The neck joins a damper's rod to its front eye. Distances are from the neck's open end.

The rod enters with 7.5 mm of M8 thread, then a plain 6 mm tip whose end must seat hard 11 mm inside. It is tightened with 10 Nm, for about 6 kN of preload. At the other end the neck is welded to a steel ring, 25 mm outside and 16 mm wide. The ring's centre must finish at 25.7 mm, its bolt axis square to the rod.

At the end of its travel the neck also pushes on a loose rubber buffer, 24 mm across, with a socket 13.6 mm wide and 11 mm deep. It should enter the socket and press on the buffer's end face. Loads: 3,200 N pull, 2,300 N push. Road salt. Nothing may exceed 27 mm across. 100,000 a year.

At this volume a stepped solid like this is cold headed, in C10C, which also welds well. Only the thread and its countersink are cut. Zinc plating follows the welding, against salt.

The neck is 13 mm across and 10 mm long, so it enters the socket with 0.3 mm all round and stops 1 mm short of the floor. A 23 mm flange, 2 mm thick, then presses on the buffer. Edges and root have 0.8 mm radii, which spare the rubber and help the metal flow.

The hole is blind with a flat floor at 11 mm for the rod's tip. It is tapped 9 mm deep, past the rod's thread, and 2.5 mm of wall remains outside the thread. A 9 mm countersink starts the rod.

On the flange stands a weld projection, 13 mm tapering to 9 mm and 2 mm high. It meets the ring along a line, and welding sets it down by 0.8 mm: 10 + 2 + 1.2 + 12.5 = 25.7 mm.

CAD program (OpenSCAD, mm):

```openscad
// Eye neck.

$fn = 96;

ROD_D = 8;
NECK_D = 13;
NECK_L = 10;
NECK_R = 0.8;
FLANGE_D = 23;
FLANGE_T = 2;
// weld projection: it meets the ring along a line, and sets down to a face of 75 mm2
BOSS_D = 13;
BOSS_TIP = 9;
BOSS_H = 2;
NECK_SINK_D = 9;  // countersink of the thread
// blind M8 hole
CORE_D = 6.8;
CORE_L = 11;
TAPPED_L = 9;

eps = 0.01;

module neck_profile() {
    top = NECK_L + FLANGE_T;

    intersection() {
        offset(r = NECK_R) offset(delta = -NECK_R)
            offset(r = -NECK_R) offset(delta = NECK_R)
                union() {
                    translate([-NECK_D / 2, 0])
                        square([NECK_D, top]);
                    translate([-FLANGE_D / 2, NECK_L])
                        square([FLANGE_D, FLANGE_T]);
                }
        translate([0, -1])
            square([FLANGE_D, top + 2]);
    }

    polygon([
        [0, NECK_L],
        [BOSS_D / 2, NECK_L],
        [BOSS_D / 2, top],
        [BOSS_TIP / 2, top + BOSS_H],
        [0, top + BOSS_H]
    ]);
}

// The neck as it is headed.
module neck_blank() {
    difference() {
        rotate_extrude()
            neck_profile();
        translate([0, 0, -eps])
            cylinder(d = CORE_D, h = CORE_L + eps);
    }
}

module tapped_hole() {
    sink_h = (NECK_SINK_D - ROD_D) / 2;  // 90 degree countersink

    translate([0, 0, -eps]) {
        cylinder(d = ROD_D, h = TAPPED_L + eps);
        cylinder(r1 = NECK_SINK_D / 2 + eps, r2 = ROD_D / 2, h = sink_h + eps);
    }
}

difference() {
    neck_blank();
    tapped_hole();
}
```
